A robot's threaded stem carries a changeable rubber cup through this part, which also leads the vacuum: it has a 1/8-27 NPSF female port for a 25 mm spanner, at most 30 mm above the cup's free lip, from which all heights run. The cup has a floor at 8 mm with a 7 mm hole 17.5 mm off the axis, a rim whose 45 mm opening (10 to 13 mm high) overhangs a 48 mm groove, and a central collar with a 20 mm neck and a 22 mm flange (10 to 13 mm); an 18 by 1.2 mm filter lies on the collar. A split ring, bored 54.4 mm, squeezes the 55 mm rim inward with a 50.8 mm bead at 10 mm and hangs by a 30 degree cone, from 54.4 mm across at 14.4 mm to 47.2 mm at 16.5 mm. It must take a 540 N pull and weigh under 50 g; 5,000 are made a year.

Nearly everything here is round about the port, so I turn it from bar. At 5,000 a year that avoids a casting die, and bar has no pores to leak. Aluminium 6061-T6 gives 39 g; brass would give 122 g.

A 47 mm foot catches the rim and a 21.2 mm hook catches the collar. Their cones start at 44.5 and 22.6 mm, clear of the rubber's edges, so the cup centres itself and snaps on. The 45.2 mm neck is the sealing face. The flange starts 0.8 mm above the rim, which leaves room for squeezed rubber, and its 30 degree top carries the ring.

An annular pocket over the off-centre hole spreads the vacuum above the cup's floor. Its 3 mm roof, a cantilever, sees 540 × 13 / (88 × 1.5) = 53 MPa. The filter presses into a 17.9 mm seat, and a milled notch lets a pick behind it. The hexagon is 24.9 mm across flats.

The model, in build123d:

```python
"""Fitting."""

from math import radians, tan
from build123d import *

CUP_H = 13
SHELF_Z = 8
RIM_OPENING = 45
OVERHANG_Z = 10  # underside of the rim's overhang and of the collar's flange
COLLAR_D = 22
HEIGHT = 26
HEX_AF = 25 - 0.1  # takes a 25 mm spanner
HEX_FACE, HEX_CHAMFER = HEX_AF - 0.3, 30  # the corners' chamfer starts on this circle
DISC_D, DISC_Z = 45, 19
DISC_ROUND = 0.5
PORT_D = 10.05
PORT_MOUTH = 0.3
PORT_Z = 16.5  # lower end of the thread
FLANGE_D = 54  # the ring hangs on this flange
FLANGE_Z = CUP_H + 0.8  # room for the squeezed rim to bulge
FLANGE_LAND, FLANGE_TOP = 14.5, 16.4  # foot and top of its flank
FLANK = 30
NECK_D = RIM_OPENING + 0.2  # sealing band
FOOT_D, FOOT_Z = 47, SHELF_Z  # barb under the rim's overhang; it stands on the cup's floor
NOSE_D = RIM_OPENING - 0.5  # the foot's cone starts inside the rim's opening
HOOK_D, HOOK_MOUTH = COLLAR_D - 0.8, COLLAR_D + 0.6  # barb under the collar's flange; its cone starts outside the flange
LEDGE_Z, BARB_LAND = OVERHANG_Z - 0.2, 0.3  # top of both barbs, low enough for the rubber to spring over
CHAMBER_D, CHAMBER_Z = 22.4, CUP_H  # room for the collar's flange
BARB_BREAK, EDGE_BREAK = 0.1, 0.3
POCKET_R, POCKET_W, POCKET_Z, POCKET_ROUND = 17, 6, 16, 1  # annular pocket over the cup's off-centre hole
FILTER_D, FILTER_OPEN, FILTER_H = 18, 15, 1.2
SEAT_D = FILTER_D - 0.1  # the nylon rim goes in and comes out with about 30 N; the cup's collar backs it up
SEAT_Z = CHAMBER_Z + FILTER_H
NOTCH_D, NOTCH_R, NOTCH_Z = 2.5, 9.25, SEAT_Z + 1  # lets a pick behind the filter's rim, and stops short of the air way


def flank_r(z):
    """Radius of the flange's flank at height z."""
    return FLANGE_D / 2 - (z - FLANGE_LAND) / tan(radians(FLANK))


def corners(sketch, *points):
    """The sketch's vertices at these points."""
    return [sketch.vertices().sort_by_distance((*p, 0))[0] for p in points]


disc, flange, foot, neck = DISC_D / 2, FLANGE_D / 2, FOOT_D / 2, NECK_D / 2
with BuildPart() as fitting:
    # Foot with its lead-in cone, neck, flange and disc
    with BuildSketch(Plane.XZ) as section:
        Polygon(
            (0, FOOT_Z), (NOSE_D / 2, FOOT_Z), (foot, LEDGE_Z - BARB_LAND), (foot, LEDGE_Z), (neck, LEDGE_Z), (neck, FLANGE_Z),
            (flange, FLANGE_Z), (flange, FLANGE_LAND), (flank_r(FLANGE_TOP), FLANGE_TOP), (disc, FLANGE_TOP), (disc, DISC_Z), (0, DISC_Z),
            align=None,
        )
        chamfer(corners(section, (foot, LEDGE_Z)), BARB_BREAK)
        chamfer(corners(section, (flange, FLANGE_Z)), EDGE_BREAK)
        fillet(corners(section, (disc, DISC_Z), (disc, FLANGE_TOP)), DISC_ROUND)
    revolve(axis=Axis.Z)
    # Hexagon, with chamfered corners
    with BuildSketch(Plane.XY.offset(DISC_Z)):
        RegularPolygon(HEX_AF / 2, 6, major_radius=False)
    extrude(amount=HEIGHT - DISC_Z)
    fillet(fitting.edges().filter_by(GeomType.LINE).filter_by_position(Axis.Z, DISC_Z - 0.01, DISC_Z + 0.01), DISC_ROUND)
    with BuildSketch(Plane.XZ):
        face, run = HEX_FACE / 2, HEX_AF / 8
        Polygon((face, HEIGHT), (face + run, HEIGHT - run * tan(radians(HEX_CHAMFER))), (face + run, HEIGHT), align=None)
    revolve(axis=Axis.Z, mode=Mode.SUBTRACT)
    # Air way: hook and chamber for the collar, filter seat, funnel, 1/8 NPSF port
    with BuildSketch(Plane.XZ) as way:
        hook, seat, port = HOOK_D / 2, SEAT_D / 2, PORT_D / 2
        Polygon(
            (0, FOOT_Z), (HOOK_MOUTH / 2, FOOT_Z), (hook, LEDGE_Z - BARB_LAND), (hook, LEDGE_Z),
            (CHAMBER_D / 2, LEDGE_Z), (CHAMBER_D / 2, CHAMBER_Z), (seat, CHAMBER_Z), (seat, SEAT_Z), (FILTER_OPEN / 2, SEAT_Z),
            (port, PORT_Z), (port, HEIGHT - PORT_MOUTH), (port + PORT_MOUTH, HEIGHT), (0, HEIGHT),
            align=None,
        )
        chamfer(corners(way, (hook, LEDGE_Z)), BARB_BREAK)
        chamfer(corners(way, (seat, CHAMBER_Z)), EDGE_BREAK)
    revolve(axis=Axis.Z, mode=Mode.SUBTRACT)
    # Pry notch beside the filter's seat
    with BuildSketch(Plane.XY.offset(CHAMBER_Z)):
        with Locations((NOTCH_R, 0)):
            Circle(NOTCH_D / 2)
    extrude(amount=NOTCH_Z - CHAMBER_Z, mode=Mode.SUBTRACT)
    # Annular pocket
    with BuildSketch(Plane.XZ) as pocket:
        with Locations((POCKET_R, FOOT_Z)):
            Rectangle(POCKET_W, POCKET_Z - FOOT_Z, align=(Align.CENTER, Align.MIN))
        fillet(pocket.vertices().group_by(Axis.Y)[-1], POCKET_ROUND)
    revolve(axis=Axis.Z, mode=Mode.SUBTRACT)

result = fitting.part
```
